- 20,000 a year, for the rear end of a servo motor: it covers the encoder and carries the outlet of the encoder's lead.
- Datum: joint face to the housing z = 0, z rearward, y up; the label side is at -x, and angles run from +x toward +y.
- Housing: 76.2 mm bore; four M4 threads 13 mm deep at 42 mm radius, the first at 57°. Outside, four flats 52 mm wide stand 80 mm apart, with 79 mm arcs between them.
- Inside: an encoder plate with its rim at z = -6, on it three 4 mm screw heads at 34.3 mm radius up to z = -4.9, and a 69.4 mm dome up to z = -1.5; board, socket and looped cores within 62 mm diameter up to z = 15.5.
- Outlet: 24 x 16 mm foot on top, centred at z = 11 and 2 mm toward the label side. M2 screws stand at (9, 5) and (-9, -5) from its centre, counted toward the label side and rearward. A plug 10 x 3.4 mm passes through beneath it.
- The lead may be pulled with 40 N.
- IP67, about 100 °C, visible from outside.

This is a sealed cup with a flat, sealed seat on one side. Die-cast A380 gives the cup in one shot, drawn along the axis; paint covers the outside.

The cap is 20 mm deep with a 2.5 mm end wall, so its floor at 17.5 mm clears the cores. Its sides lean by 1.1° of draft, which would tilt the outlet. A pad 2 mm above the flat is therefore milled parallel to the axis. Its M2 threads are 4.5 mm deep and blind, so no water passes along them. A 13 x 6 mm slot lets the plug through.

The spigot is 4.5 mm long and has 0.04 mm of play. It stops 1.5 mm short of the encoder plate's rim and 0.4 mm short of the screw heads on it, so it can't be made longer, and its groove squeezes a 1.5 mm O-ring by 20%. The M4 screws stand outside that seal. Corner notches with their floor at 14.5 mm keep the 4 mm heads inside the cap's length.

The model, in CadQuery:

```python
"""Cap."""

import math
import cadquery as cq

FRAME = 80
FLAT_W, FLAT_R, WAIST_D, WAIST_FILLET = 52, 2.5, 79, 1
TIE_R, TIE_ANGLE, SPARE_ANGLE = 42, 57, 33  # end screws, in one corner of each flat
CLEAR = {2: 2.4, 2.5: 2.9, 3: 3.4, 4: 4.5}  # clearance holes
PITCH = {2: 0.4, 2.5: 0.45, 3: 0.5, 4: 0.7, 6: 1}
LEAD = 0.5  # lead-in chamfers
STOCK = 0.5  # on die-cast faces that are machined
SPIGOT_L, SPIGOT_PLAY = 4.5, 0.04
GROOVE_W = 2.1
GROOVE_DEPTH = 1.2
FLANGE_T = 11
HOUSING_L = 121
CAP_AT = FLANGE_T + HOUSING_L
REAR_BORE = 76.2
CAP_L, CAP_DRAFT, CAP_EDGE, CAP_SEAT = 20, 1.1, 1.5, 14.5
CAP_BORE, CAP_END_T = 70, 2.5
CAP_NOTCH_FROM, CAP_NOTCH_FLOOR, CAP_NOTCH_R = 15, 31, 7
PAD_W, PAD_L, PAD_H, PAD_OFF = 26, 19, 2, 2
PAD_SLOT, PAD_SLOT_PLACE, PAD_SLOT_DEPTH, PAD_THREAD = (13, 6), (-2.8, 2.8), 9.5, 4.5  # the slot passes the board's plug
OUTLET_SCREW_X = 9
SIGNAL_AT = 135
SIGNAL_L = 16
SIGNAL_SCREW_Y = 5


def polar(radius, angle):
    return radius * math.cos(math.radians(angle)), radius * math.sin(math.radians(angle))


def bolt_circle(radius, count, start):
    return [polar(radius, start + 360 * k / count) for k in range(count)]


def lean(depth, angle):
    """How far a drafted wall moves over that depth."""
    return depth * math.tan(math.radians(angle))


def turned(points):
    """A solid through (radius, z) points, revolved about z."""
    return cq.Workplane("XZ").polyline(points).close().revolve(360, (0, 0, 0), (0, 1, 0))


def discs(diameter, places, z):
    return cq.Workplane("XY", origin=(0, 0, z)).pushPoints(places).circle(diameter / 2)


def rounded_rect(length, width, radius):
    return cq.Sketch().rect(length, width).vertices().fillet(radius).reset()


def frame_section():
    corners = ">X or <X or >Y or <Y"
    return (
        cq.Sketch()
        .rect(FRAME, FLAT_W)
        .rect(FLAT_W, FRAME)
        .circle(WAIST_D / 2)
        .clean()
        .vertices(f"not ({corners})")
        .fillet(WAIST_FILLET)
        .reset()
        .vertices(corners)
        .fillet(FLAT_R)
        .reset()
    )


def drill_depth(thread, depth):
    """The full diameter of a tap drill runs three pitches past the thread."""
    return depth + 3 * PITCH[thread]


def tapped_hole(thread, depth):
    """A blind tapped hole with its drill point, from z = 0 down."""
    core, deep = (thread - PITCH[thread]) / 2, drill_depth(thread, depth)
    return turned([(0, 0), (thread / 2, 0), (thread / 2, -depth), (core, -depth), (core, -deep), (0, -deep - lean(core, 20))])


def spigot(bore, root, way, width=GROOVE_W, depth=GROOVE_DEPTH):
    """(radius, z) along a spigot with its O-ring groove, from the tip to the root."""
    r, near, far = (bore - SPIGOT_PLAY) / 2, root + way * (SPIGOT_L - width) / 2, root + way * (SPIGOT_L + width) / 2
    tip, floor = root + way * SPIGOT_L, bore / 2 - depth
    return [(r - LEAD, tip), (r, tip - way * LEAD), (r, far), (floor, far), (floor, near), (r, near), (r, root)]


TIES = bolt_circle(TIE_R, 4, TIE_ANGLE)
SPARES = bolt_circle(TIE_R, 4, SPARE_ANGLE)
SIGNAL_SCREWS = [(side * OUTLET_SCREW_X, side * SIGNAL_SCREW_Y) for side in (-1, 1)]
SIGNAL_MID = SIGNAL_AT + SIGNAL_L / 2
OUTSIDE = FRAME  # a radius beyond every piece
CAP_SPIGOT = spigot(REAR_BORE, 0, -1)
PAD_TOP = cq.Plane(origin=(-PAD_OFF, FRAME / 2 + PAD_H, SIGNAL_MID - CAP_AT), xDir=(-1, 0, 0), normal=(0, 1, 0))


def cap_casting():
    """The cap as it leaves the die, which parts at its joint face."""
    floor, tip, hub = CAP_L - CAP_END_T, -SPIGOT_L - STOCK, REAR_BORE / 2 + STOCK
    casting = (
        cq.Workplane("XY", origin=(0, 0, -STOCK))
        .placeSketch(frame_section())
        .extrude(CAP_L + STOCK, taper=CAP_DRAFT)
        .faces(">Z")
        .edges()
        .fillet(CAP_EDGE)
    )
    notch = (
        cq.Workplane("XY", origin=(CAP_NOTCH_FROM - 0.4 + 25 / 2, CAP_NOTCH_FLOOR - 0.4 + 25 / 2, CAP_L))
        .placeSketch(rounded_rect(25, 25, CAP_NOTCH_R))
        .extrude(CAP_SEAT - CAP_L, taper=4.1)
    )
    for k in range(4):
        casting = casting.cut(notch.rotate((0, 0, 0), (0, 0, 1), 90 * k))
    pad = (
        cq.Workplane("XY", origin=(-PAD_OFF, FRAME / 2 + PAD_H + STOCK + 0.3 - 7 / 2, -STOCK))
        .placeSketch(rounded_rect(PAD_W + 0.6, 7, 0.6))
        .extrude(PAD_L + STOCK + 0.5, taper=CAP_DRAFT)
    )
    casting = casting.union(pad)
    # Spigot, encoder room and cored holes
    casting = casting.union(turned([(0, -STOCK), (hub + 0.1, -STOCK), (hub - 0.15, tip), (0, tip)]))
    room = (
        turned([(0, tip), (CAP_BORE / 2 + 0.2, tip), (CAP_BORE / 2 + 0.2 - lean(floor - tip, 2.1), floor), (0, floor)])
        .faces(">Z")
        .edges()
        .fillet(1.5)
    )
    tie_cores = discs(CLEAR[4] - 0.3, TIES, -STOCK).extrude(CAP_SEAT + STOCK, taper=2.5)
    spare_cores = discs(CLEAR[4], SPARES, -STOCK).extrude(CAP_SEAT - 1.5, taper=2.7).faces(">Z").edges().fillet(0.6)
    return casting.cut(room).cut(tie_cores).cut(spare_cores)


cap = (
    cap_casting()
    .cut(turned([(CAP_BORE / 2 - 1, -10), (CAP_BORE / 2 - 1, -SPIGOT_L), *CAP_SPIGOT, (OUTSIDE, 0), (OUTSIDE, -10)]))
    .cut(discs(CLEAR[4], TIES, 0).extrude(CAP_SEAT))
    .cut(cq.Workplane(PAD_TOP).rect(2 * PAD_W, 2 * PAD_L).extrude(2))
    .cut(cq.Workplane(PAD_TOP).center(*PAD_SLOT_PLACE).slot2D(*PAD_SLOT).extrude(-PAD_SLOT_DEPTH))
)
screw_hole = tapped_hole(2, PAD_THREAD).val()
for x, y in SIGNAL_SCREWS:
    cap = cap.cut(cq.Workplane(obj=screw_hole.moved(PAD_TOP.location * cq.Location(cq.Vector(x, y, 0)))))

result = cap
```
